Between a pool robot's wheel and its fixed axle stub we want a replaceable bearing that tolerates sand.

Take z = 0 at the outer ends of the ribs round the stub, positive outward. The ribs start at the stub and run out to radius 44 mm. The stub's radius is 11.92 mm at z = 0 and falls by 0.6° outward; it ends at z 37. The wheel's hub runs from z 2.3 to 37.5, with a bore radius of 14.75 mm at the inner end and 14.38 at the outer. A fixed retainer closes the space at z 37.8.

The wheel turns at 30 rpm under water, both ways. The track loads it with up to 148 N, centred at z 29.5. On a driven wheel the pinion's teeth add up to 122 N, centred at z 1.9. There is no lubricant but pool water. Four are used per robot, 120,000 a year.

Load is not the difficulty: even if track and pinion push the same way, 270 N over roughly 28.8 × 35 mm of bearing is 0.27 MPa. Grit and water are. Acetal runs on plastic with water alone and hardly swells, so the clearances stay open. Chlorine does attack it, slowly at a pool's usual 1 to 3 ppm; the sleeve is lightly stressed and replaceable, but its life in dosed water is still to be tested.

The sleeve leaves about 0.15 mm of radial clearance on the stub and the same in the hub, room for fine sand. It turns in the hub, and on the stub too unless the retainer nips it: between ribs and retainer it has no end play. Both faces follow the stub's 0.6° taper, which also serves as draft for the injection mould, and the wall stays about 2.5 mm thick.

A flange 36 mm across and 2 mm thick rests on the ribs and takes the wheel's inward thrust, with 0.3 mm left to the hub. The sleeve is 37.8 mm long and so reaches the retainer; the wheel, being shorter, is never clamped. A 0.5 mm chamfer at the outer end leads the wheel on.

The model, in CadQuery:

```python
"""Wheel bush. Origin on the stub's ribs."""

import math
import cadquery as cq

DRAFT = 0.6
TUB_OUT = 134.5
STUB_D = 24
STUB_RIB_H = 8
BUSH_D, BUSH_START, BUSH_END = 29.2, TUB_OUT + STUB_RIB_H, 180.3


def tan(degrees):
    return math.tan(math.radians(degrees))


length, bore = BUSH_END - BUSH_START, STUB_D / 2 - STUB_RIB_H * tan(DRAFT) + 0.15
narrower = length * tan(DRAFT)
bush = (
    cq.Workplane("XZ")
    .polyline([
        (bore, 0),
        (18, 0),
        (18, 2),
        (BUSH_D / 2, 2),
        (BUSH_D / 2 - narrower + 0.02, length - 0.5),
        (BUSH_D / 2 - narrower - 0.5, length),
        (bore - narrower, length),
    ])
    .close()
    .revolve(360, (0, 0, 0), (0, 1, 0))
)

result = bush
```
